A valve actuator slows its motor through six pairs of spur gears. This is the driven wheel of the last pair but one. Heights count from the lower gear plate.

- Driving pinion: 13 teeth, module 1.25, shifted +0.3 module, teeth from 17 to 27 mm high, 45.625 mm between axes.
- Ratio: 60 to 13.
- Own shaft: a knurled seat, 21.08 mm across, from 18 to 26 mm high. At 18 mm the shaft's own pinion teeth form a shoulder.
- Torque passed to the shaft: up to 30 Nm, in both directions.
- Room: 40 mm from the shaft's axis, where another gear passes when it is released; 16.5 to 27 mm in height, between two other gears.
- Fitters have a small press.
- Greased for life in a closed box, -20 to 50 °C.
- 3,000 a year.

Sixty teeth of module 1.25 give the ratio. They are shifted by -0.3 module, the opposite of the pinion, so the standard distance 1.25 × 73 / 2 = 45.625 mm holds. The tips then reach 38.4 mm from the axis, inside the 40 mm limit.

At 30 Nm the teeth carry 30 / 0.0375 = 800 N. The wheel is 8 mm thick, as long as its seat, and the pinion is 1 mm wider on each side, so the full width works even if the shafts shift a little. Each tooth is 0.08 mm thinner than theory for running play.

The bore is a plain 21 mm. The knurl is 0.08 mm larger and bites in when pressed, which holds 30 / 0.0105 = 2,860 N at the bore without a key.

It stays a flat disc without hub or recesses, so the blank can be laser cut from plate and then hobbed. 42CrMo4 is strong enough for the teeth, and nitriding protects them from wear. The bore is masked during nitriding and stays softer, because the knurl could not bite into a nitrided skin.

The part in CadQuery (millimetres):

```python
"""Large wheel. z = 0 is its lower face, 18 mm above the lower gear plate."""

from math import acos, cos, degrees, pi, radians, sin, tan
import cadquery as cq

WHEEL_TEETH, SHIFT, BACKLASH = 60, 0.3, 0.08
MODULES = (2, 1.25, 1, 1, 0.8, 0.6)
WHEEL_Z = ((5, 16.5), (18, 26), (27, 32), (33, 38), (27, 32), (33, 37))
ARBORS = ((16, 20, 21), (6, 9, 10), (6, 9, 10))  # journal, body and knurled seat of the steel pinions


def polar(r, angle):
    return r * cos(radians(angle)), r * sin(radians(angle))


def tip_diameter(stage, teeth):
    return MODULES[stage] * (teeth + 2 - 2 * SHIFT)


def gear_outline(stage, teeth):
    """Involute teeth of 20 degrees, the first one on +x."""
    m, angle, shift = MODULES[stage], radians(20), -SHIFT
    base, tip = m * teeth / 2 * cos(angle), tip_diameter(stage, teeth) / 2
    root = tip - 2.25 * m  # outside the base circle, so the flanks are involute all the way down
    pitch = 360 / teeth

    def flank(r, side, middle):
        roll = acos(base / r)
        half = (pi / 2 + 2 * shift * tan(angle) - BACKLASH / m) / teeth + tan(angle) - angle - tan(roll) + roll
        return polar(r, middle + side * degrees(half))

    outline = cq.Workplane("XY").moveTo(*flank(root, -1, 0))
    for i in range(teeth):
        middle = i * pitch
        outline = (
            outline
            .threePointArc(flank((root + tip) / 2, -1, middle), flank(tip, -1, middle))
            .threePointArc(polar(tip, middle), flank(tip, 1, middle))
            .threePointArc(flank((root + tip) / 2, 1, middle), flank(root, 1, middle))
            .threePointArc(polar(root, middle + pitch / 2), flank(root, -1, middle + pitch))
        )
    return outline.close()


stage = 1

result = (
    gear_outline(stage, WHEEL_TEETH)
    .extrude(WHEEL_Z[stage][1] - WHEEL_Z[stage][0])
    .faces(">Z")
    .workplane(origin=(0, 0, 0))
    .hole(ARBORS[stage - 1][2])
)
```
